- Lets a user focus one eyepiece of a binocular to suit that eye.
- Below: a fixed seat with an M30 × 1 thread, 9 mm deep from its top face, which is the datum.
- Above: a 10x eyepiece of 25 mm focal length. Its barrel is 29.95 mm across and 20 mm long, under a 36 mm shoulder. It drops in by hand.
- Adjustment: 4 dioptres either way, without drifting by itself.
- The light needs a 22 mm opening.
- The other eyepiece's axis comes as near as 50 mm, with a 37 mm sleeve round it.
- The binocular's hinge cap is 30 mm across and stands from 0.65 to 9.5 mm above the datum, its axis 39 mm from the seat's. Collimating can shift the seat 1 mm toward it.
- Turned with two fingers; touched by skin, wiped with ethanol.
- One in each binocular, 400 a year.

One dioptre takes 25² / 1000 = 0.625 mm, so 4 dioptres need 2.5 mm each way. The ring therefore stands 2.5 mm above the seat at its middle setting. Its M30 × 1 thread reaches 6 mm down, and 2.8 mm of full thread is still engaged at the top. One turn moves it 1 mm, and a pitch this fine holds itself; damping grease smooths it.

The eyepiece drops into a 30 mm bore, 22 mm deep, and rests on the ring's top by its shoulder. Below, the bore narrows to 22 mm for the light.

A 44 mm rim with 24 shallow flutes gives the fingers hold, and leaves 9.5 mm to the other sleeve at the closest spacing. The hinge cap is nearer and limits the rim: 39 − 22 − 15 = 2 mm remain, or 1 mm with the seat shifted fully toward it. It is turned from aluminium, so thread and bore share one axis, and anodised against sweat and ethanol.

The part in OpenSCAD (millimetres):

```openscad
// Dioptre ring. Its fine thread locks itself, in damping grease.

$fn = 96;

DIOPTRE_GAP = 2.5;
THREAD_D = 30;
THREAD_PITCH = 1;
THREAD_TIP = -6;
THREAD_CORE = THREAD_D - 1.4 * THREAD_PITCH;
RING_D = 44;
RING_TOP = 9;
TOP = 28;
eps = 0.01;

module flutes(count, diameter, cutter, depth, span) {
    for (k = [0 : count - 1])
        rotate([0, 0, 360 / count * (k + 0.5)])
            translate([(diameter + cutter) / 2 - depth, 0, span[0]])
                cylinder(d = cutter, h = span[1] - span[0]);
}

// The thread at its major diameter, with a relief at its shoulder and a chamfer at its tip.
module body() {
    rotate_extrude()
        polygon([
            [0, THREAD_TIP],
            [THREAD_CORE / 2, THREAD_TIP],
            [THREAD_D / 2, THREAD_TIP + 0.7 * THREAD_PITCH],
            [THREAD_D / 2, DIOPTRE_GAP - 1.6 * THREAD_PITCH],
            [THREAD_CORE / 2, DIOPTRE_GAP - 1.6 * THREAD_PITCH],
            [THREAD_CORE / 2, DIOPTRE_GAP],
            [RING_D / 2, DIOPTRE_GAP],
            [RING_D / 2, RING_TOP],
            [41 / 2, RING_TOP],
            [41 / 2, TOP - 1],
            [39 / 2, TOP],
            [0, TOP]
        ]);
}

module bore() {
    translate([0, 0, THREAD_TIP - eps])
        cylinder(d = 22, h = 6 - THREAD_TIP + 2 * eps);
    translate([0, 0, 6])
        cylinder(d = 30, h = TOP - 6 + eps);
}

difference() {
    body();
    flutes(24, RING_D, 4, 0.5, [0, RING_TOP + eps]);
    bore();
}
```
